This part swings the upper blade of a hand-lever sheet metal shear (200 a year) and must hold it in plane against 168 N sideways at 1305 mm from the pivot. It turns with a 40 mm shaft and 12 mm key, against a thrust ring of 128 mm, and carries a blade 1200 mm long, 15 mm thick and 55 mm high, its edge arched to 4800 mm radius, with seven M10 screws; a 27.85 mm handle bar slides 350 mm in its nose under an M8 thumb screw, a counterweight bar sits on top with two M12 screws, and an M20 locking screw passes through 98.5 mm from the pivot. Stops 200 mm below the pivot limit the swing to 18° and take 7.8 kN from the handle, and a gauge fence, ending 290 mm before the pivot, stands 60 mm outside the blade's cutting face.

Nothing guides the nose, so sideways stiffness decides the shape, and it grows with the cube of thickness. The arm is flame-cut from S355 plate, milled and bored.

- It is 49 mm thick at the nose and 56 mm in the middle, where it clears the fence by 3 mm. Behind the fence's end it grows to 69 mm, 2.8 times as stiff as the nose for the same height.
- The hub's radius of 65 mm backs the whole thrust ring. Two 6 mm holes in its face take pins that make the ring turn with the arm.
- The blade lies in a step 14 mm deep and stands about 1 mm proud of the arm's side. Its arched shoulder, of 4745 mm radius, takes the cutting force, so the screws need not carry it.
- The handle's socket is 28 mm wide and 452 mm deep. A slot of 358 × 8.5 mm gives the thumb screw its 350 mm of travel.
- A finger below the hub meets both stops.
- An M10 thread on top takes a lifting eye.

CAD program (CadQuery, mm):

```python
"""Blade arm."""

import math
import cadquery as cq

PITCH = {5: 0.8, 6: 1, 8: 1.25, 10: 1.5, 12: 1.75, 16: 2, 20: 2.5}  # ISO 261 coarse
LEAD_IN = 0.5
LIFTING_THREAD = (10, 20)  # for a DIN 580 eye bolt: diameter, depth
TABLE_H, TABLE_L = 760, 1420
CUT_X = 825  # the lower blade's edge
BLADE_T, BLADE_GAP = 15, 0.06
BLADE_TAP_L = 19
STEP_R = 10
EDGE_R, EDGE_CENTRE = 4800, (1020, 4555)  # the upper edge's arc, from the pivot, with the arm open
TIP_SLOPE = 29
TIP_OVERLAP = 2.5  # of the two edges at the down stop
UPPER_L, UPPER_H = 1200, 55
UPPER_HOLES = [55 + 200 * k for k in range(6)] + [UPPER_L - 35]  # along the edge from the tip
UPPER_HOLE_Z = 35
PIVOT_Y, PIVOT_Z = 1395, 825
PIVOT_D = 40
BRACKET_X = 770
BRACKET_T = 52
THRUST_T = 4
THRUST_PINS = (-56, 56)
THRUST_PIN_OUT = 3
ARM_X = CUT_X + BLADE_GAP
THRUST_X = BRACKET_X + BRACKET_T
ARM_SET_BACK = THRUST_X + THRUST_T - ARM_X  # of its painted side behind the upper blade's face
PIVOT_KEY = (12, 8, 36)
PIVOT_KEY_HUB = 3.3
PARK_AT = (-97, -17)  # the parking screw pins the arm to the bracket, open or shut
PARK_ROOM = 22  # its thread is drilled away in the outer part of the hub
ARM_T, ARM_H, NOSE_H, BROW_R = 50, 120, 115, 30  # the heights count from the edge
WAIST_T, HUB_T = 57, 70  # against the cut's side force the arm grows on its outer side: as far as the fence allows, and more behind the fence's end
ARM_FLANK = ((ARM_T, -860), (WAIST_T, -800), (WAIST_T, -285), (HUB_T, -245))  # the thickness at each y
HUB_R, HUB_END, NECK_R = 65, -52, 20
ARM_LIFT, ARM_NOSE = 10, 15  # the arm's underside above the edge, and its end beyond the blade
REBATE = (-ARM_NOSE - 2 * STEP_R, UPPER_L + STEP_R + 2)  # the stations of the edge between which the blade's step is cut
ARM_EYE = 810  # the station over the arm's centre of mass
STOP_PAD_T = 10
STOP_DISC_T = 12
STOP_OUT = 8
FINGER_OPEN, FINGER_SHUT = -115, TABLE_L - STOP_OUT - STOP_DISC_T - STOP_PAD_T - PIVOT_Y  # where the arm's finger meets buffer and down stop
FINGER_TIP, FINGER_BACK = -225, (-245, -125)  # the heights at which its two faces end when they do
HANDLE_SLOPE, HANDLE_RISE, HANDLE_X = 29, 58, 31.5
HANDLE_D = 28
REACH = 350
SOCKET_L = 100
TAIL_L = SOCKET_L + REACH
THUMB_IN = TAIL_L - 14
THUMB_SLOT = (REACH + 8, 8.5)
BAR_FOOT = (1040, 1275)
BAR_BOLTS = (35, 110)
PIN_D = 6
PIN_L = 30
X = cq.Vector(1, 0, 0)


def way(angle):
    """The direction in the plane of the cut that lies so far from +y toward +z."""
    return cq.Vector(0, math.cos(math.radians(angle)), math.sin(math.radians(angle)))


def yz(point):
    return point.y, point.z


def edge_slope(station):
    return TIP_SLOPE - math.degrees(station / EDGE_R)


def edge_point(station, rise=0):
    """From the pivot: the place so far along the upper edge from its tip, and so far above it."""
    return cq.Vector(0, *EDGE_CENTRE) - way(90 - edge_slope(station)) * (EDGE_R - rise)


TIP = edge_point(0)
STROKE = round(math.degrees(math.atan2(TIP.z, -TIP.y) + math.asin((PIVOT_Z - TABLE_H + TIP_OVERLAP) / TIP.Length)), 2)
HANDLE_WAY = way(180 - HANDLE_SLOPE)
ARM_END = [edge_point(-ARM_NOSE, ARM_LIFT) + way(90 - HANDLE_SLOPE) * rise for rise in (0, NOSE_H - ARM_LIFT)]
ARM_UP = way(90 - edge_slope(ARM_EYE))
HANDLE_AT = ARM_END[0] + way(90 - HANDLE_SLOPE) * HANDLE_RISE + X * HANDLE_X
FOOT_TOE = edge_point(BAR_FOOT[0], ARM_H)
FOOT_SLOPE = edge_slope(sum(BAR_FOOT) / 2)
FOOT_WAY, FOOT_UP = way(-FOOT_SLOPE), way(90 - FOOT_SLOPE)
PARKED = cq.Vector(0, *PARK_AT)
THUMB_SLOT_AT = HANDLE_AT - HANDLE_WAY * (THUMB_IN - REACH / 2)


def hole(at, along, d, depth):
    return cq.Workplane(obj=cq.Solid.makeCylinder(d / 2, depth, at, along))


def blind_hole(at, along, d, depth):
    """A hole that ends in the point of a 118 degree drill."""
    point = cq.Solid.makeCone(d / 2, 0, 0.3 * d, at + along * depth, along)
    return hole(at, along, d, depth).union(cq.Workplane(obj=point))


def mouth(at, along, d, width=LEAD_IN):
    """The lead-in of a hole."""
    return cq.Workplane(obj=cq.Solid.makeCone(d / 2 + width, d / 2 - width, 2 * width, at, along))


def bore(at, along, d, length):
    """A seat right through, with a lead-in at each end."""
    return (
        hole(at, along, d, length)
        .union(mouth(at, along, d))
        .union(mouth(at + along * length, along * -1, d))
    )


def tap_drill(m):
    return round(m - PITCH[m], 1)


def tapped(at, along, m, depth):
    """A blind thread, drilled three pitches deeper."""
    return blind_hole(at, along, tap_drill(m), depth + 3 * PITCH[m]).union(hole(at, along, m, depth))


def arm_blank():
    """The arm's side: its curved body, the flat for the weight bar, the hub and the stop finger."""
    nose, brow = ARM_END
    throat = cq.Vector(0, FINGER_OPEN, EDGE_CENTRE[1] - math.sqrt((EDGE_R - ARM_LIFT) ** 2 - (EDGE_CENTRE[0] - FINGER_OPEN) ** 2))
    finger = [cq.Vector(0, FINGER_OPEN, FINGER_TIP), *(way(-STROKE) * FINGER_SHUT + way(90 - STROKE) * z for z in FINGER_BACK)]
    flat = FOOT_TOE.dot(FOOT_UP)
    nape, hub_end = FOOT_UP * flat - FOOT_WAY * math.sqrt(HUB_R ** 2 - flat ** 2), way(HUB_END) * HUB_R
    blank = (
        cq.Workplane("YZ", origin=(ARM_SET_BACK, 0, 0))
        .moveTo(*yz(throat))
        .radiusArc(yz(nose), EDGE_R - ARM_LIFT)
        .lineTo(*yz(brow))
        .radiusArc(yz(FOOT_TOE), -(EDGE_R - ARM_H))
        .lineTo(*yz(nape))
        .threePointArc((0, HUB_R), yz(hub_end))
        .lineTo(*yz(finger[2]))
        .lineTo(*yz(finger[1]))
        .lineTo(*yz(finger[0]))
        .close()
        .extrude(HUB_T - ARM_SET_BACK)
    )
    middle = X * ((ARM_SET_BACK + HUB_T) / 2)
    for corner, r in ((brow, BROW_R), (throat, NECK_R), (finger[-1], NECK_R), (nape, NECK_R)):
        nearest = cq.selectors.NearestToPointSelector((corner + middle).toTuple())
        blank = blank.edges("|X").edges(nearest).fillet(r)
    return blank


(nose, brow), (run_in, run_out) = ARM_END, REBATE

flank = (
    cq.Workplane("XY")
    .polyline([(HUB_T, nose.y), (ARM_T, nose.y), *ARM_FLANK])
    .close()
    .extrude(brow.z, both=True)
)
rebate = (
    cq.Workplane("YZ")
    .moveTo(*yz(edge_point(run_out, UPPER_H)))
    .radiusArc(yz(edge_point(run_in, UPPER_H)), EDGE_R - UPPER_H)
    .lineTo(*yz(edge_point(run_in, -60)))
    .lineTo(*yz(edge_point(run_out, -60)))
    .close()
    .extrude(BLADE_T)
    .edges("|X")
    .edges(">Y")
    .fillet(STEP_R)
)
part = arm_blank().cut(flank).cut(rebate)

part = part.cut(tapped(edge_point(ARM_EYE, ARM_H) + X * (WAIST_T / 2), ARM_UP * -1, *LIFTING_THREAD))
for station in UPPER_HOLES:
    part = part.cut(tapped(edge_point(station, UPPER_HOLE_Z) + X * BLADE_T, X, 10, BLADE_TAP_L))

part = part.cut(bore(X * ARM_SET_BACK, X, PIVOT_D, HUB_T - ARM_SET_BACK))
for y in THRUST_PINS:
    part = part.cut(blind_hole(cq.Vector(ARM_SET_BACK, y, 0), X, PIN_D, PIN_L - THRUST_PIN_OUT))
part = part.cut(hole(PARKED, X, 20, ARM_T))
part = part.cut(hole(PARKED + X * ARM_T, X, PARK_ROOM, HUB_T - ARM_T))
keyway = cq.Workplane("XY").box(HUB_T, PIVOT_KEY[0], PIVOT_D / 2 + PIVOT_KEY_HUB, centered=(False, True, False))
part = part.cut(keyway)

part = part.cut(hole(HANDLE_AT, HANDLE_WAY * -1, HANDLE_D, TAIL_L + 2))
part = part.cut(mouth(HANDLE_AT, HANDLE_WAY * -1, HANDLE_D, 1))
thumb_slot = (
    cq.Workplane("YZ", origin=(ARM_T, *yz(THUMB_SLOT_AT)))
    .slot2D(*THUMB_SLOT, -HANDLE_SLOPE)
    .extrude(HANDLE_X - ARM_T)
)
part = part.cut(thumb_slot)

for along in BAR_BOLTS:
    part = part.cut(tapped(FOOT_TOE + FOOT_WAY * along + X * (ARM_T / 2), FOOT_UP * -1, 12, 26))

result = part
```
